- Catches spills from a disinfectant tank before they reach the electronics under a robot's deck, and leads them to the floor.
- Datum: deck top, robot's middle; x right, y rear, mm.
- Filler and drain tap both stand above about (0, 118). A tap left open gives about 4 litres a minute.
- Deck hole for the outlet: 38 across at (−82, 98). The drain hose has a 19 bore and is 24 outside.
- A screw head, 10.5 across and 3.3 high, stands on the deck at (70, 112).
- M4 threads in the deck at (±134, 136).
- Room: y from 73 to 160; a scanner's beam passes 31 above the deck.
- 100 a year.

The tray has to stay shallow, cover a screw head and end in a hose spigot, all without a joint that could leak. At 100 a year that suits one sintered PA12 piece, painted.

It is 252 × 82.5 mm with 2.5 mm walls. The rim stands 23 mm above the deck, 8 mm under the beam. A closed dome, 17 mm across, goes over the screw head, so no hole is needed there.

The outlet is 16 mm. With the tray full to its rim, 20.5 mm of liquid drives 0.6 × 201 mm² × 0.63 m/s, about 4.6 litres a minute. That is just above the open tap's flow. The spigot is 19 mm outside with a small barb, and reaches 22 mm down through the deck's hole. Two 3 mm ears outside the walls take the M4 screws, so these can't leak either.

The model, in build123d:

```python
"""Drip tray. Lies on the deck under filler and tap, and leads their drips through a hose to the floor.

Here z = 0 is the floor under the robot; the deck's top, the brief's datum, lies at z = 243.04.
"""

import math
from build123d import *

SIDES = (-1, 1)
WALL = 2.5
LUG_T = 3
CLEAR = {3: 3.4, 4: 4.5, 5: 5.5, 6: 6.6}
SHOULDER_Y = 160
DECK_T = 3.04
DECK_Z = 240
DECK_TOP = DECK_Z + DECK_T
POSTS = [(sx * 175, sy * 100) for sx in SIDES for sy in SIDES] + [(-70, -112), (70, 112)]
BAND_Y = SHOULDER_Y - 1.5
TRAY_X, TRAY_Y, TRAY_RIM, TRAY_SCREW = 126, (76, BAND_Y), 266, (134, 136)  # its rim stays under the scanner's plane
DRAIN_AT = (-82, 98)
DRAIN_BORE = 19
DRAIN_SPIGOT = 22


def slab(x0, x1, y0, y1, z0, z1):
    """A box between two corners."""
    return Solid.make_box(abs(x1 - x0), abs(y1 - y0), abs(z1 - z0), Plane((min(x0, x1), min(y0, y1), min(z0, z1))))


def rod(start, way, d, length):
    """A cylinder from a point along a direction."""
    return Solid.make_cylinder(d / 2, length, Plane(start, z_dir=way))


def at(point, way=(0, 0, 1)):
    """The place of a part whose own z axis points that way."""
    return Location(Plane(point, z_dir=way))


UP = (0, 0, 1)
DOWN = (0, 0, -1)


def outline(corners):
    """A polygon of (u, v) or (u, v, radius) corners."""
    turning = sum(a[0] * b[1] - b[0] * a[1] for a, b in zip(corners, corners[1:] + corners[:1]))
    with BuildSketch() as sketch:
        Polygon(*[c[:2] for c in (corners if turning > 0 else corners[::-1])], align=None)
        for u, v, radius in (c for c in corners if len(c) > 2 and c[2]):
            fillet(sketch.vertices().sort_by_distance((u, v, 0))[0], radius)
    return sketch.sketch


def turned(*corners):
    """A solid of revolution about z through (radius, z) corners."""
    return Solid.revolve((Plane.XZ * outline(list(corners))).face(), 360, Axis.Z)


TRAY_SCREWS = [(sx * TRAY_SCREW[0], TRAY_SCREW[1]) for sx in SIDES]

(front, rear), r = TRAY_Y, DRAIN_BORE / 2
with BuildPart() as tray:
    with BuildSketch(Plane.XY.offset(DECK_TOP)):
        with Locations((0, (front + rear) / 2)):
            RectangleRounded(2 * TRAY_X, rear - front, 8)
    extrude(amount=TRAY_RIM - DECK_TOP)
    offset(amount=-WALL, openings=tray.faces().sort_by(Axis.Z)[-1])
    for x, y in TRAY_SCREWS:  # ears
        add(slab(math.copysign(TRAY_X - 1, x), math.copysign(abs(x) + 6, x), y - 7, y + 7, DECK_TOP, DECK_TOP + LUG_T))
        add(rod((x, y, DECK_TOP), UP, CLEAR[4], LUG_T), mode=Mode.SUBTRACT)
    add(rod((*POSTS[-1], DECK_TOP), UP, 17, 7))  # a dome over the post's screw
    add(rod((*POSTS[-1], DECK_TOP), UP, 12, 7 - WALL), mode=Mode.SUBTRACT)
    add(at((*DRAIN_AT, DECK_TOP), DOWN) * turned((0, 0), (r, 0), (r, DRAIN_SPIGOT - 4), (r + 0.5, DRAIN_SPIGOT - 4), (r - 0.3, DRAIN_SPIGOT), (0, DRAIN_SPIGOT)))  # barbed spigot
    add(rod((*DRAIN_AT, DECK_TOP + WALL), DOWN, DRAIN_BORE - 3, DRAIN_SPIGOT + WALL), mode=Mode.SUBTRACT)

result = tray.part
```
